Design the roof over an incubator's rear tower; it closes the case and seats the middle of the hood's hinge bar. Measured from its front top edge and the machine's middle, it falls 14°, rests on side walls whose outer faces are 230 mm out (3 mm edge radius; M3 threads 220 mm out, 25 and 80 mm down the slope), and behind 98 mm narrows to a 390 mm wide bay, closed by an upright cover (inner face 141 mm back, M3 screws 120 mm out and 12 mm under the roof line). The hinge bar, 402 mm long and 20 mm deep, has its underside 20 mm below the edge and its M4 screws 14 mm in front of it, at the middle and 183 mm out; the outer two enter steel tabs below, which carry the hood; 1,500 a year, wiped with detergent and 70% ethanol.

The roof has to cover a stepped plan and also reach under the hinge bar, which one folded sheet can do. I use 1.5 mm DC01, laser-cut, bent on the brake and powder-coated.

At the front the sheet turns straight down for 20 mm and then forward for 25 mm. This shelf lies under 18 mm of the bar's 20 mm depth. At the outer screws it is clamped between bar and tabs, so the hood's load passes through its thickness and does not bend it. The middle screw has no tab below, so a press-in M4 nut in the shelf takes it.

Over the tower the sheet is 454 mm wide. It stops 3 mm inside each wall's face, where the wall's rounded edge ends and its flat flange begins.

The rear edge turns down 20 mm to stand upright against the cover, with two M3 nuts. It ends 6.5 mm inside the bay's sides, clear of the cover's folds.

CAD program (CadQuery, mm):

```python
"""Roof, in the machine's axes: x from its middle, y to the rear, z up. The front top edge, before rounding, lies at y = 507, z = 429."""

from math import cos, radians, sin, tan
import cadquery as cq

HANDS = (-1, 1)
CLEAR = {3: 3.4, 4: 4.5}  # clearance holes
CLINCH = {3: 4.2, 4: 5.4}  # self-clinching nuts: shank
SHEET = 1.5
HALF = 230
CREST_Y, CREST_Z, TOWER_DEEP, ROOF_SLOPE = 507, 429, 100, 14
BACK_Y, BACK_HALF = 649.5, 195  # rear bay
PORT_Y = BACK_Y - SHEET
PIVOT_Y = 490
BAR_HALF = 201
BAR_HIGH = 21
BAR_TOP = 430
BAR_SCREW_X = 183


def roof_z(y):
    return CREST_Z - (y - CREST_Y) * tan(radians(ROOF_SLOPE))


def under_z(y):
    """The underside of the roof sheet."""
    return roof_z(y) - SHEET / cos(radians(ROOF_SLOPE))


def both(half):
    """A symmetric outline from its right half."""
    return [*half, *((-x, y) for x, y in reversed(half))]


def flange(half, section, outer, inner):
    """A folded strip from its section in YZ, with an inside radius of SHEET at each bend."""
    def corners(points):
        first, *rest = (cq.selectors.NearestToPointSelector((0, y, z)) for y, z in points)
        for selector in rest:
            first = first + selector
        return first

    return (
        cq.Workplane("YZ").workplane(offset=-half)
        .polyline(section).close().extrude(2 * half)
        .edges(corners(inner)).fillet(SHEET)
        .edges(corners(outer)).fillet(2 * SHEET)
    )


ROOF = cq.Plane((0, CREST_Y, CREST_Z), (1, 0, 0), (0, sin(radians(ROOF_SLOPE)), cos(radians(ROOF_SLOPE))))

eaves = (PORT_Y - CREST_Y) / cos(radians(ROOF_SLOPE))
half = BACK_HALF - 2 * SHEET - 3.5

# the sheet, cut back to the start of each bend, with a relief at each end
front_back = 2 * SHEET * tan(radians(90 + ROOF_SLOPE) / 2)
rear_back = 2 * SHEET * tan(radians(90 - ROOF_SLOPE) / 2)
front_relief, rear_relief = BAR_HALF + 3 * SHEET, half + 3 * SHEET
roof = (
    cq.Workplane(ROOF)
    .polyline(both([
        (front_relief, front_back), (front_relief, 0),
        (HALF - 3, 0), (HALF - 3, TOWER_DEEP - 2), (BACK_HALF, TOWER_DEEP - 2), (BACK_HALF, eaves),
        (rear_relief, eaves), (rear_relief, eaves - rear_back),
    ]))
    .close()
    .extrude(-SHEET)
)

# front flange: down from the crest, then forward under the bar
lip_z, lip_y = BAR_TOP - BAR_HIGH, PIVOT_Y - 8
inside_y, lap_y = CREST_Y + SHEET, CREST_Y + 13
crest, crest_inside = (CREST_Y, CREST_Z), (inside_y, under_z(inside_y))
heel, heel_inside = (inside_y, lip_z - SHEET), (CREST_Y, lip_z)
front = flange(
    BAR_HALF,
    [(lap_y, roof_z(lap_y)), crest, heel_inside, (lip_y, lip_z), (lip_y, lip_z - SHEET), heel, crest_inside, (lap_y, under_z(lap_y))],
    [crest, heel],
    [crest_inside, heel_inside],
)

# rear flange: down from the eaves
inside_y, lap_y, low_z = PORT_Y - SHEET, PORT_Y - 18, roof_z(PORT_Y) - 20
edge, edge_inside = (PORT_Y, roof_z(PORT_Y)), (inside_y, under_z(inside_y))
rear = flange(
    half,
    [(lap_y, roof_z(lap_y)), edge, (PORT_Y, low_z), (inside_y, low_z), edge_inside, (lap_y, under_z(lap_y))],
    [edge],
    [edge_inside],
)
roof = roof.union(front).union(rear)

roof_holes = (
    cq.Workplane(ROOF)
    .pushPoints([(s * 220, y) for s in HANDS for y in (25, 80)])
    .circle(CLEAR[3] / 2).extrude(-3)
)
bar = cq.Workplane("XY", origin=(0, PIVOT_Y + 3, BAR_TOP))
bar_holes = (
    bar.pushPoints([(s * BAR_SCREW_X, 0) for s in HANDS])  # outer two, through to the tabs
    .circle(CLEAR[4] / 2).extrude(-(BAR_HIGH + 3))
)
bar_nut_hole = bar.circle(CLINCH[4] / 2).extrude(-(BAR_HIGH + 3))
eaves_nut_holes = (
    cq.Workplane("XZ", origin=(0, BACK_Y, roof_z(BACK_Y) - 12))
    .pushPoints([(s * 120, 0) for s in HANDS])
    .circle(CLINCH[3] / 2).extrude(2 * SHEET)
)
roof = roof.cut(roof_holes).cut(bar_holes).cut(bar_nut_hole).cut(eaves_nut_holes)

result = roof
```
